- Holds a floor robot's brush-roller belt drive and closes the brush chamber's open end; 60,000 a year.
- Datum: roller axis; x aft, y up, z outboard.
- Roller pulley: 40 teeth, on a 10 × 19 × 5 bearing at z = −5 to 0, with a 2 mm felt ring inboard.
- Motor, inboard: 10 mm boss, two M2.5 holes 16 apart, 49.3 from the axis at 128°. Belt at z = 1.6 to 7.6; its tension must be adjustable.
- Drive with cover ends before z = 10.7.
- Chamber: arch of radius 27 about (1.5, −3), cut straight from 40° down to (28.3, 2), wall 2.5. Its end lies at z = −2.2 at y = −5.8 and leans 3° inboard going up. A roof notch, 24.2 wide at the height of the roller axis, runs to z = −9 there; its sides and end close in by 0.6° going up, to 23.7 and z = −8.72 at the top of the roof.
- Chassis floor: y = −5.5. Below it, a trough of radius 24.4 about (0, 10.6).
- Screw bosses: x = −5 and 9, y = 33, z = −12.7.
- Belt pull 13 N; hair and grit.

The case has to be a bearing housing and a dust wall at once, so one moulding in glass-filled PA6 does both. A 2 mm floor carries a 1.8 mm wall round the belt, 8.6 high.

The bearing presses into a 23 mm boss, 0.08 mm tight, against a shoulder; the felt ring goes in from the other side. The motor's holes are slots that give 0.4 mm either way along the belt's line, which sets the tension.

The floor extends over the chamber's end and overlaps its wall by 1.5 mm. A wedge-shaped lip follows the 3° lean, and a tongue fills the roof notch, through which the bearing boss comes down. Below, an apron follows the trough with a 0.3 mm seam and keeps grit from the belt.

The notch narrows going up, so the tongue is 23.2 wide and ends at z = −8.5, which leaves 0.2 mm all round at the top of the roof. A tongue 23.6 wide that ends at z = −8.7 would have only 0.04 mm a side and 0.02 mm at its end. Moulding tolerances would use that up, and the case could jam on its way down.

Two ears lie on the chassis's bosses. Their screw slots are open at the inboard end, so the mould forms them without side cores.

The model, in FreeCAD:

```python
"""Belt case, in the brief's axes; its floor's outboard face is z = 0.

The chassis's sizes below are in the robot's axes: x outboard and y aft from its middle, z up from the ground.
"""

import math
import FreeCAD as App
import Part
from FreeCAD import Vector

SIDES = (1, -1)  # left, right
WALL = 2.5  # chassis and housings
THIN = 1.8  # gear cases and inner walls
PLATE = 2  # covers and lids
LEAST_DRAFT = 0.6  # degrees
SHUT_OFF = 3  # degrees; edges along which a mould's halves shut on each other
GAP = 0.3  # seam round a cover
FIRM_PRESS = 0.08
CLEAR = 3.2
SMALL_PILOT = 1.75
UNDER = 13  # the flat underside above the floor
FLOOR = UNDER + WALL
RECESS_Z = 15.2
ROOT = UNDER - 1  # where walls and bosses start their draft
BEARING_D = 19
BEARING_BOSS = 23
BEARING_Z = -5
FELT = 2
ROLLER_Y = 13
ROLLER_Z = 21
CHAMBER = -12.5, 41.5
CHAMBER_TOP = 45
BULGE_W, BULGE_Z = 37.5, 5.2  # the round housing of the driven pulley
BELT_X = 91.7  # the belt case's floor
BELT_PITCH = 2
BELT_TEETH = 77
PULLEY_TEETH, BELT_ANGLE, BELT_DEPTH = (40, 14), 128, 8.6
BELT_SCREWS, BELT_EAR_Z = ((79, 8), (79, 22)), 54
BELT_TONGUE = 83.2, 11.6  # stands 0.2 clear of the notch in the chamber's roof where that is narrowest: x of its end, half width
BIG_MOTOR_BOSS = 10
BIG_MOTOR_SCREWS = 16
BIG_MOTOR_TAP, BELT_TAKE_UP = 2.5, 0.4  # the motor shifts so far either way to set the belt


def polar(r, angle, about=(0, 0)):
    return about[0] + r * math.cos(math.radians(angle)), about[1] + r * math.sin(math.radians(angle))


def block(x0, x1, y0, y1, z0, z1):
    return Part.makeBox(x1 - x0, y1 - y0, z1 - z0, Vector(x0, y0, z0))


def rect(x0, x1, y0, y1, z):
    return Part.makePolygon([Vector(x0, y0, z), Vector(x1, y0, z), Vector(x1, y1, z), Vector(x0, y1, z), Vector(x0, y0, z)])


def wider(box, by):
    return box[0] - by, box[1] + by, box[2] - by, box[3] + by


def hull(a, b, z):
    """The outline of a band drawn tight round two circles (x, y, radius)."""
    angle = math.degrees(math.atan2(b[1] - a[1], b[0] - a[0]))
    spread = math.degrees(math.acos((a[2] - b[2]) / math.dist(a[:2], b[:2])))
    up = Vector(0, 0, 1)
    a_right, b_right, b_left, a_left = [
        Vector(*polar(c[2], angle + side * spread, c), z) for c, side in ((a, -1), (b, -1), (b, 1), (a, 1))
    ]
    return Part.Wire([
        Part.makeCircle(a[2], Vector(a[0], a[1], z), up, angle + spread, angle + 360 - spread),
        Part.makeLine(a_right, b_right),
        Part.makeCircle(b[2], Vector(b[0], b[1], z), up, angle - spread, angle + spread),
        Part.makeLine(b_left, a_left),
    ])


def lean(depth, draft=LEAST_DRAFT):
    """How far a wall comes in over a depth."""
    return depth * math.tan(math.radians(draft))


def band(a, b, z0, z1, draft=0):
    """A solid round two circles (x, y, radius) from z0 up to z1, narrowing by its draft."""
    if not draft:
        return Part.Face(hull(a, b, z0)).extrude(Vector(0, 0, z1 - z0))
    inset = lean(z1 - z0, draft)
    top = hull((a[0], a[1], a[2] - inset), (b[0], b[1], b[2] - inset), z1)
    return Part.makeLoft([hull(a, b, z0), top], True, True)


def slot(start, end, d, z0, z1):
    return band((*start, d / 2), (*end, d / 2), z0, z1)


def along_x(points):
    """An outline (y, z) extruded along x, right across the case."""
    corners = [Vector(-100, y, z) for y, z in points]
    return Part.Face(Part.makePolygon(corners + corners[:1])).extrude(Vector(200, 0, 0))


def chamber(wall, z0, z1):
    """The brush chamber's profile, out to a wall's thickness, from z0 up to z1."""
    y0, y1 = CHAMBER[0] - wall, CHAMBER[1] + wall
    half, rise = (y1 - y0) / 2 - 0.2, CHAMBER_TOP + wall - ROLLER_Z
    r = (half**2 + rise**2) / (2 * rise)
    middle = (y0 + y1) / 2
    shoulder = Vector(*polar(r, 40, (middle, ROLLER_Z + rise - r)), 0)  # the rear wall is a ramp up to the throat
    start = Vector(y0 + 0.2, ROLLER_Z, 0)
    front, back, rear = Vector(y0, ROOT, 0), Vector(y1, ROOT, 0), Vector(y1 - 0.2, ROLLER_Z + 2, 0)
    profile = Part.Wire([
        Part.makeLine(front, start),
        Part.Arc(start, Vector(middle, ROLLER_Z + rise, 0), shoulder).toShape(),
        Part.makeLine(shoulder, rear),
        Part.makeLine(rear, back),
        Part.makeLine(back, front),
    ])
    face = Part.Face(profile).translated(Vector(-ROLLER_Y, -ROLLER_Z, z0))
    return face.extrude(Vector(0, 0, z1 - z0))


def bulge(y0, y1, z):
    """The circle that leaves the underside at y0 and y1 and reaches down to z: its middle and diameter."""
    r = (((y1 - y0) / 2) ** 2 + (UNDER - z) ** 2) / (2 * (UNDER - z))
    return ((y0 + y1) / 2, z + r), 2 * r


def trough(seam, z0, z1):
    """The inside of the driven pulley's round housing, less a seam."""
    centre, d = bulge(ROLLER_Y - BULGE_W / 2, ROLLER_Y + BULGE_W / 2, BULGE_Z)
    at = Vector(centre[0] - ROLLER_Y, centre[1] - ROLLER_Z, z0)
    disc = Part.makeCylinder(d / 2 - PLATE - seam, z1 - z0, at)
    return disc.common(block(-50, 50, -ROLLER_Z, FLOOR + 0.5 - ROLLER_Z, z0, z1))


PULLEY_R = [teeth * BELT_PITCH / (2 * math.pi) for teeth in PULLEY_TEETH]
BELT_SPAN = 50
for _ in range(20):  # the distance at which the belt is taut
    BELT_LEAN = math.asin((PULLEY_R[0] - PULLEY_R[1]) / BELT_SPAN)
    BELT_SPAN = (BELT_TEETH * BELT_PITCH - PULLEY_R[0] * (math.pi + 2 * BELT_LEAN) - PULLEY_R[1] * (math.pi - 2 * BELT_LEAN)) / (2 * math.cos(BELT_LEAN))
BIG_MOTOR_AT = polar(BELT_SPAN, BELT_ANGLE)
BIG_MOTOR_HOLES = [polar(BIG_MOTOR_SCREWS / 2, BELT_ANGLE + 90 * side, BIG_MOTOR_AT) for side in SIDES]
BELT_LUGS = (16.6, 6), (-22.5, 2.5), polar(15, 20, BIG_MOTOR_AT)
BELT_LUG_Z = BELT_DEPTH - WALL


def belt_room(z0, z1, draft=0, wall=0):
    return band((0, 0, PULLEY_R[0] + 1.3 + wall), (*BIG_MOTOR_AT, 11.2 + wall), z0, z1, draft)


def belt_outline(z0, z1, draft=0):
    """The case's wall, which ends above the chassis's floor: the round housing there closes it."""
    shape = belt_room(z0, z1, draft, THIN)
    for lug in BELT_LUGS:
        foot = min((0, 0), BIG_MOTOR_AT, polar(20, BELT_ANGLE), key=lambda at: math.dist(at, lug))
        shape = shape.fuse(band((*lug, 3.5), (*foot, 3.5), z0, z1, draft))
    low = FLOOR + GAP - ROLLER_Z
    return shape.common(along_x([(low, z0), (low + lean(z1 - z0, draft), z1), (100, z1), (100, z0)]))


def make_belt_case():
    end_wall = chamber(1.5, -PLATE, 0).common(block(-100, 100, FLOOR + GAP - ROLLER_Z, 100, -PLATE, 0))  # closes the brush chamber
    apron = trough(GAP, -PLATE, 0)  # closes the round housing, and keeps grit from the belt
    ear_y = BELT_EAR_Z - ROLLER_Z
    ears = [y - ROLLER_Y for x, y in BELT_SCREWS]
    reach = BELT_SCREWS[0][0] - BELT_X

    ear_plate = block(ears[0] - 4.2, ears[1] + 4.2, 10, ear_y + PLATE + 0.2, -PLATE, 0)
    case = belt_outline(-PLATE, 0).multiFuse([end_wall, apron, ear_plate]).removeSplitter()
    case = case.fuse(belt_outline(0, BELT_DEPTH, LEAST_DRAFT)).removeSplitter()

    room = belt_room(0, BELT_DEPTH, -LEAST_DRAFT)
    room = room.makeFillet(THIN / 2, [e for e in room.Edges if abs(e.CenterOfMass.z) < 0.01])
    case = case.cut(room)

    # Cored holes for tapping screws; their draft brings them to size where the thread grips.
    pilot_r, pilot_end = (SMALL_PILOT + 0.1) / 2, -0.8
    pilot_depth = BELT_LUG_Z - pilot_end
    for x, y in BELT_LUGS:
        case = case.cut(Part.makeCylinder(3.7, BELT_DEPTH - BELT_LUG_Z, Vector(x, y, BELT_LUG_Z)))
        case = case.cut(Part.makeCone(pilot_r - lean(pilot_depth), pilot_r, pilot_depth, Vector(x, y, pilot_end)))

    # A boss under the floor for one bearing, against a shoulder, and a felt ring in its mouth.
    end = BEARING_Z - 1 - FELT
    boss_r = BEARING_BOSS / 2
    seat_r = (BEARING_D - FIRM_PRESS) / 2
    case = case.fuse(Part.makeCone(boss_r - lean(-1 - end), boss_r, -1 - end, Vector(0, 0, end)))
    for bore in (
        Part.makeCylinder(seat_r, -BEARING_Z, Vector(0, 0, BEARING_Z)),
        Part.makeCylinder(seat_r, FELT, Vector(0, 0, end)),
        Part.makeCylinder((BEARING_D - 2.5) / 2, -end, Vector(0, 0, end)),
        Part.makeCone(BEARING_D / 2 - 0.4, BEARING_D / 2 + 0.4, 0.8, Vector(0, 0, -0.8)),
        Part.makeCone(BEARING_D / 2 + 0.4, BEARING_D / 2 - 0.4, 0.8, Vector(0, 0, end)),
    ):
        case = case.cut(bore)
    case = case.removeSplitter()
    foot = [
        e for e in case.Edges
        if isinstance(e.Curve, Part.Circle)
        and (e.Curve.Center - Vector(0, 0, -PLATE)).Length < 0.01
        and abs(2 * e.Curve.Radius - BEARING_BOSS) < 0.1
    ]
    case = case.makeFillet(THIN / 2, foot)

    lip = chamber(1.5, -3 * PLATE, -1).cut(chamber(0, -3 * PLATE, -1))  # follows the lean of the chamber's end
    wedge = along_x([(0, 0), *[(up, -PLATE - lean(up + ROLLER_Z - RECESS_Z, SHUT_OFF)) for up in (0, 40)], (40, 0)])
    case = case.fuse(lip.common(wedge)).removeSplitter()

    tongue_z = BELT_TONGUE[0] - BELT_X
    roof = chamber(WALL, tongue_z, -1).cut(chamber(0, tongue_z, -1))
    tongue = roof.common(block(-BELT_TONGUE[1], BELT_TONGUE[1], 0, 40, tongue_z, -1))  # fills the notch in the chamber's roof
    case = case.fuse(tongue).removeSplitter()

    for at, d in ((BIG_MOTOR_AT, BIG_MOTOR_BOSS + 0.1), *[(hole, BIG_MOTOR_TAP + 0.3) for hole in BIG_MOTOR_HOLES]):
        case = case.cut(slot(polar(-BELT_TAKE_UP, BELT_ANGLE, at), polar(BELT_TAKE_UP, BELT_ANGLE, at), d, -PLATE, 0))

    ear_end = reach - 3.5
    for x in ears:
        box = (x - 4, x + 4, ear_y, ear_y + PLATE)
        root = rect(*wider(box, lean(-1 - reach)), -1)
        tip = rect(*wider(box, lean(-1 - reach) - lean(-1 - ear_end)), ear_end)
        case = case.fuse(Part.makeLoft([tip, root], True, True))
    case = case.removeSplitter()
    for x in ears:  # open slots for the screws into the chassis
        opening = slot((x, reach), (x, reach - 5), CLEAR, -(ear_y + PLATE + 1), -(ear_y - 1))
        case = case.cut(opening.rotated(Vector(0, 0, 0), Vector(1, 0, 0), 90))
    return case.removeSplitter()


result = make_belt_case()
Part.show(result)
```
